- Guides a sprung ball that catches the nose of a small robot when it brakes.
- Datum: top face of the deck it stands on, at the centre of a 20.4 mm hole through that 5 mm deck. M3 screws come up through the deck 17 mm to the left and right.
- Ball unit: round body of 16 mm, whose top rests 9 mm above the datum, with an M5 stud 25 mm long pointing up. It must slide up by 3 mm and then stop firmly.
- A nut on the stud sets the rest height from above.
- Coil spring round the stud: 10 mm outside, 12 mm long when fitted, pushing the unit down with 3.2 to 6.4 N.
- At the stop the guide may take the robot's full 25 N.
- Dry indoor use; one a year.

Three bores in line, a flange and a firm stop fit into one PETG print.

The 16.4 mm bore guides the ball unit and ends in a shoulder 12 mm above the deck, which is 3 mm over the unit's rest position. That shoulder is the stop: 25 N on a ring of at least 80 mm² is only 0.3 MPa. Above it, a 10.8 mm pocket holds the spring and ends at 21 mm, which gives the spring its 12 mm. A 3 mm roof with a 5.4 mm hole guides the stud and carries the nut.

Below the deck face, a 20 mm spigot reaches 4.5 mm into the deck's hole. It centres the guide and stays above the deck's underside. Two lugs take heat-set inserts for the screws.

I print it standing on its roof. The bores then widen upward and the lugs grow out at about 45 degrees, so nothing needs support.

CAD program (build123d, mm):

```python
"""Nose guide. Stands on the bottom deck with its spigot in the deck's hole. The ball unit slides in its bore and its roof, between the nut and a shoulder."""

from build123d import *

INSERT_D = 4
INSERT_HOLE_DEPTH = 7.5
LEAD_IN = 0.5
EDGE_BREAK = 0.3
PLAY = 0.4
BASE_Z = 10
BASE_T = 5
BASE_TOP = BASE_Z + BASE_T


def pairs(*spots):
    """Each spot on the left and on the right."""
    return [(x, side * y) for x, y in spots for side in (-1, 1)]


NOSE_BALL_LIFT = 1
NOSE_STROKE = 3
NOSE_CUP_D = 16
NOSE_CUP_HEIGHT = 23
NOSE_STUD_D = 5
NOSE_SPRING_D = 10
NOSE_FITTED = 12
GUIDE_D, GUIDE_SPIGOT_D, GUIDE_ROOF, GUIDE_PITCH, GUIDE_LUG = 22, 20, 3, 34, 9
NOSE_SEAT = NOSE_BALL_LIFT + NOSE_CUP_HEIGHT - BASE_TOP
GUIDE_HEIGHT = NOSE_SEAT + NOSE_FITTED + GUIDE_ROOF
GUIDE_HOLES = pairs((0, GUIDE_PITCH / 2))
DOWN = (0, 0, -1)
CUT = Mode.SUBTRACT


def lathe_profile(*points):
    """Half a section in radius and height."""
    with BuildSketch(Plane.XZ) as sketch:
        Polygon(*points, align=None)
    return sketch.sketch


def insert_holes(*mouths):
    """Blind holes with a lead-in for heat-set inserts; each mouth's z points out of the piece."""
    r = INSERT_D / 2
    profile = lathe_profile((0, 0), (0, -INSERT_HOLE_DEPTH), (r, -INSERT_HOLE_DEPTH), (r, -EDGE_BREAK), (r + EDGE_BREAK, 0))
    hole = revolve(profile, mode=Mode.PRIVATE)
    with Locations(*mouths):
        add(hole, mode=CUT)


foot, lug_end = LEAD_IN - BASE_T, (GUIDE_PITCH + GUIDE_LUG) / 2
spigot, bore, pocket, stud = GUIDE_SPIGOT_D / 2, (NOSE_CUP_D + PLAY) / 2, NOSE_SPRING_D / 2 + PLAY, (NOSE_STUD_D + PLAY) / 2
shoulder, roof = NOSE_SEAT + NOSE_STROKE, NOSE_SEAT + NOSE_FITTED
with BuildPart() as guide:
    revolve(lathe_profile((0, foot), (spigot - EDGE_BREAK, foot), (spigot, foot + EDGE_BREAK), (spigot, 0), (GUIDE_D / 2, 0),
                          (GUIDE_D / 2, GUIDE_HEIGHT - LEAD_IN), (GUIDE_D / 2 - LEAD_IN, GUIDE_HEIGHT), (0, GUIDE_HEIGHT)))
    with BuildSketch(Plane.YZ):
        Polygon((-lug_end, 0), (lug_end, 0), (lug_end, GUIDE_LUG), (bore, GUIDE_HEIGHT - LEAD_IN), (-bore, GUIDE_HEIGHT - LEAD_IN), (-lug_end, GUIDE_LUG), align=None)
    extrude(amount=GUIDE_LUG / 2, both=True)
    revolve(lathe_profile((0, foot), (bore + EDGE_BREAK, foot), (bore, foot + EDGE_BREAK), (bore, shoulder), (pocket, shoulder), (pocket, roof),
                          (stud, roof), (stud, GUIDE_HEIGHT), (0, GUIDE_HEIGHT)), mode=CUT)
    insert_holes(*[Plane((x, y, 0), z_dir=DOWN) for x, y in GUIDE_HOLES])

result = guide.part
```
